Joins a gearmotor to a wheel axle that has its own bearings.

1. Both shafts are 6 mm with a flat 2.5 mm from the axis. They lie on one axis, end to end.
2. Datum: the end of the motor's shaft, z toward the wheel. The motor's flat runs from z = −12 to 0. The axle's end is at 0.75 and its flat ends at 10.25. Beyond the flats both are round, the motor's shaft 6 mm and the axle 8 mm.
3. Torque is 1.25 N m running and 2.2 N m at the peak, in both directions, at up to 60 rpm.
4. It must put no side load or end load on the gearbox.
5. It sits in a bore of 19 mm, closed and out of reach once assembled. The axle is pushed in blind.
6. 300 a year.

Grub screws would work loose where nobody can reach them, so I use a plain sleeve with a D-shaped bore that drives by the flats. It is 21.5 mm long, between flat ends that lie 22.25 mm apart, so the round shafts keep it in place and it needs no fixing. The bore is 6.05 mm, which lets it float and spares the gearbox any side load.

The flats set the material. On the axle at least 7.3 mm of flat engages, 3.3 mm wide; that is with the sleeve slid right back toward the motor. With the pressure rising toward the flat's edge, 2.2 N m gives 3 × 2,200 / (1.66² × 7.3), about 330 MPa. That is over the yield of 6061 aluminium; C45 steel, which yields at 340 MPa or more in this size, takes it, greased.

The outside is 12 mm, so the wall is 3 mm. It is turned with a pilot hole, and the D is broached through. Both mouths are coned to 7 mm to lead the shafts in.

The model, in build123d:

```python
"""Coupling. A greased steel sleeve whose D-shaped bore drives by the flats. It floats between the ends of the two flats, so it puts no end load on the gearbox, and the play in its bore spares the gearbox side load.
Its origin is the middle of its end toward the motor, which lies at z = -11.55 from the brief's datum when the sleeve is in its drawn place; z points toward the wheel."""

from build123d import *

LEAD_IN = 0.5
COUPLING_D = 12
COUPLING_L = 21.5
COUPLING_PLAY = 0.05
COUPLING_MOUTH = 7
MOTOR_SHAFT_D = 6
MOTOR_FLAT = 2.5


def corners(shape, *points):
    """The vertices of a sketch that lie nearest to the given points."""
    return [shape.vertices().sort_by_distance((*p, 0))[0] for p in points]


def section(*points):
    """The half section of a round piece from (diameter, z) or (diameter, z, corner radius), to be revolved about z."""
    with BuildSketch(Plane.XZ) as half:
        Polygon(*[(d / 2, z) for d, z, *_ in points], align=None)
        for d, z, radius in (point for point in points if len(point) == 3):
            fillet(corners(half, (d / 2, z)), radius)
    return half.sketch


def tube_section(bore, outside, start, end, edge=0.0):
    points = [(bore, start), (outside - 2 * edge, start), (outside, start + edge), (outside, end - edge), (outside - 2 * edge, end), (bore, end)]
    return section(*dict.fromkeys(points))


CUT = Mode.SUBTRACT
COUPLING_BORE, COUPLING_FLAT = MOTOR_SHAFT_D + COUPLING_PLAY, MOTOR_FLAT + COUPLING_PLAY / 2

with BuildPart() as coupling:
    revolve(tube_section(0, COUPLING_D, 0, COUPLING_L, LEAD_IN))
    with BuildSketch():
        Circle(COUPLING_BORE / 2)
        with Locations((-COUPLING_FLAT, 0)):
            Rectangle(COUPLING_D, COUPLING_D, align=(Align.MAX, Align.CENTER), mode=CUT)
    extrude(amount=COUPLING_L, mode=CUT)
    for end in (Pos(Z=COUPLING_L), Rot(X=180)):
        revolve(end * section((0, 0), (COUPLING_MOUTH, 0), (0, -COUPLING_MOUTH / 2)), mode=CUT)

result = coupling.part
```
